The upper body of a waiter robot stands on one upright steel tube, 40 x 40 mm with a 2 mm wall. This part joins the tube's lower end to a flat 5 mm aluminium deck, which has four 9 mm holes on an 80 mm square about the tube's axis. When a guest leans on the tray, the joint carries 140 Nm forward and 50 Nm sideways. Deck screws with 16 mm washers sit 85 mm to each side of the axis and must stay in reach. It lives indoors, inside the body, and 60 are made a year.

A flat plate welded under the tube spreads the moment to four bolts. S235 welds readily to the steel tube, and laser cutting gives outline and holes in one step.

Forward lean puts 140 / (2 x 0.08) = 875 N on each bolt of a pair. The pair bends the plate over the 20 mm between bolt line and tube face: 2 x 875 x 20 = 35,000 Nmm. At 6 mm thick and 106 mm wide that is 55 MPa. The sideways moment brings the worst bolt to about 1.2 kN, which is light for M8.

The plate is 106 mm square with 10 mm corners. That leaves steel all round the bolt heads and ends well short of the deck screws. A 35.5 mm hole in the middle opens the tube's end, so that liquid drains before coating, yet the tube's wall still stands on steel. Plate and tube are powder-coated together after welding.

The model, in CadQuery:

```python
"""Column foot."""

import cadquery as cq

COLUMN = 40
COLUMN_WALL = 2
FOOT = 100
FOOT_T = 6
FOOT_PITCH = 80
CLEAR = {3: 3.4, 4: 4.5, 5: 5.5, 6: 6.6, 8: 9, 10: 11}

foot = (
    cq.Workplane("XY")
    .rect(FOOT + 6, FOOT + 6)
    .extrude(FOOT_T)
    .edges("|Z")
    .fillet(10)
    .faces(">Z")
    .workplane(origin=(0, 0, FOOT_T))
    .hole(COLUMN - 2 * COLUMN_WALL - 0.5)
    .rarray(FOOT_PITCH, FOOT_PITCH, 2, 2)
    .hole(CLEAR[8])
)

result = foot
```
